- Sits between a plastic propeller hub and the M6 nut that clamps it.
- Datum: floor of the hub's recess, z up along the shaft.
- The recess is 13.2 mm across and 1.5 mm deep.
- The shaft is 6 mm. A relief groove ends its thread at z = 2.2, and its tip is at z = 12.5 with a 0.7 mm chamfer.
- The nut is 6.5 mm high with an 11.8 mm flange. It needs full thread over its whole height.
- The nut is tightened to 2.5 N m, about 1.8 kN. A careless user may reach 8 N m.
- Keep the pressure on the plastic under 20 MPa at the normal torque.
- Outdoors, handled at every propeller change. 6,000 a year.

The nut has to sit above the groove, yet low enough for full thread to run right through it. That puts its seat between 2.2 and 5.3 mm. I make the collar 5.3 mm long, so the nut's top meets the start of the shaft's chamfer.

The foot is 13 mm across, which nearly fills the recess. Less the 6.25 mm bore it has 102 mm², so 1.8 kN presses the plastic with 18 MPa.

Between foot and nut there is only an 8 mm neck, with a 10 mm head under the flange and 0.5 mm fillets at both ends. The 1.5 mm foot overhangs the neck by 2.5 mm. The plastic presses this ring with 1.45 kN, on average 1.35 mm out from the neck, and the root is 25.1 mm round, so the foot bends at about 208 MPa. At 8 N m, 3.2 times the torque, that becomes about 670 MPa, more than annealed 420 stainless can take. I therefore turn the collar from bar and have it quenched and tempered to 34 HRC, with a yield near 850 MPa. The steel also needs no coating that a spanner could chip.

CAD program (FreeCAD, mm):

```python
"""Propeller collar."""

import math
import FreeCAD as App
import Part
from FreeCAD import Vector

NECK_D, NECK_H, NECK_R = 8, 3.8, 0.5
COLLAR_D, COLLAR_SUNK, COLLAR_BORE = 13, 1.5, 6.25  # its broad foot lies sunk in the hub
COLLAR_HEAD_D, COLLAR_HEAD_T = 10, 0.8  # under the nut's flange

collar = Part.makeCylinder(COLLAR_D / 2, COLLAR_SUNK)
neck = Part.makeCylinder(NECK_D / 2, COLLAR_SUNK + NECK_H)
head = Part.makeCylinder(COLLAR_HEAD_D / 2, COLLAR_HEAD_T, Vector(0, 0, COLLAR_SUNK + NECK_H - COLLAR_HEAD_T))
collar = collar.multiFuse([neck, head]).removeSplitter()
collar = collar.makeFillet(
    NECK_R,
    [edge for edge in collar.Edges if isinstance(edge.Curve, Part.Circle) and math.isclose(edge.Curve.Radius, NECK_D / 2)],
)
collar = collar.cut(Part.makeCylinder(COLLAR_BORE / 2, COLLAR_SUNK + NECK_H))

result = collar
Part.show(result)
```
